This part holds a mower's blade spindle upright in the deck. Heights count from the deck's top face. The deck is 2.5 mm sheet with a 3 mm doubler below; it has a 66.4 mm hole and four 9 mm holes on an 88 mm circle. Two sealed ball bearings, 25 × 52 × 15 mm, carry the spindle: one from 28 to 13 mm below the face, the other from 7 to 22 mm above it. The spindle's flange turns 31.8 mm below the face, and the belt pulley's rim starts 32 mm above it. The belt pulls sideways with up to 1 kN at 42 mm height, at 3,000 rpm. Wet grass is thrown at the underside. 1,000 a year are wanted.

Both bearings must be in line, so they share one 52 mm bore, cut in one chucking. The housing is turned from a sawn slug of 6061-T6; at 1,000 a year it needs no casting pattern.

The bore opens upward from a 3 mm lip with a 42 mm hole, on which the lower bearing rests. A groove for a 52 mm circlip lies right above the upper bearing. The bearings' middles are 35 mm apart and the belt pulls 27.5 mm above the upper one, which therefore takes 1.79 kN. With its rating of 14 kN that means about 2,700 hours at full pull.

The 66 mm body drops through the deck's hole and leaves 7 mm of wall. An 8 mm flange of 108 mm rests on the deck, with four 9 mm holes. The body ends 0.8 mm above the turning flange and 4 mm below the pulley's rim.

CAD program (CadQuery, mm):

```python
"""Spindle housing, the right way up, with its axis on z. The deck's top face is at z = 204."""

import cadquery as cq

CLEARANCE = {5: 5.5, 6: 6.6, 8: 9, 10: 11, 12: 13.5}
BEARING_6205 = (25, 33.6, 52, 15)
HOUSING_FIT = 0.012
CIRCLIP_52 = (55, 2, 2.15)
DECK_TOP = 204
SPINDLE_BEARING_Z = (176, 211)
SPINDLE_BODY, SPINDLE_FLANGE, SPINDLE_FLANGE_T, SPINDLE_CIRCLE, SPINDLE_HOUSING = 66, 108, 8, 88, (173, 232)


def chamfered(d, low, high, edge):
    """Corners (r, z) of a round face from low to high; its ends step by edge, outward in a bore."""
    way = 1 if high > low else -1
    return [(d / 2 + edge, low), (d / 2, low + way * abs(edge)), (d / 2, high - way * abs(edge)), (d / 2 + edge, high)]


SPINDLE_SEAT, SPINDLE_CLIP = (BEARING_6205[2] - HOUSING_FIT) / 2, SPINDLE_BEARING_Z[1] + BEARING_6205[3]
SPINDLE_BORE = [(SPINDLE_SEAT + 0.8, SPINDLE_HOUSING[1]), (SPINDLE_SEAT, SPINDLE_HOUSING[1] - 0.8), (SPINDLE_SEAT, SPINDLE_BEARING_Z[0]), (21, SPINDLE_BEARING_Z[0]), (21, SPINDLE_HOUSING[0])]
SPINDLE_OUTSIDE = [*chamfered(SPINDLE_BODY, SPINDLE_HOUSING[0], DECK_TOP, -1)[:2], (SPINDLE_BODY / 2, DECK_TOP), *chamfered(SPINDLE_FLANGE, DECK_TOP, DECK_TOP + SPINDLE_FLANGE_T, -0.5),
                   (SPINDLE_BODY / 2, DECK_TOP + SPINDLE_FLANGE_T), *chamfered(SPINDLE_BODY, DECK_TOP, SPINDLE_HOUSING[1], -1)[2:]]

body = cq.Workplane("XZ").polyline(SPINDLE_BORE + SPINDLE_OUTSIDE).close().revolve(360, (0, 0), (0, 1))
groove = cq.Workplane("XY", origin=(0, 0, SPINDLE_CLIP)).circle(CIRCLIP_52[0] / 2).circle(40 / 2).extrude(CIRCLIP_52[2])
holes = (
    cq.Workplane("XY", origin=(0, 0, DECK_TOP))
    .polarArray(SPINDLE_CIRCLE / 2, 45, 360, 4)
    .circle(CLEARANCE[8] / 2)
    .extrude(2 * SPINDLE_FLANGE_T, both=True)
)

result = body.cut(groove).cut(holes)
```
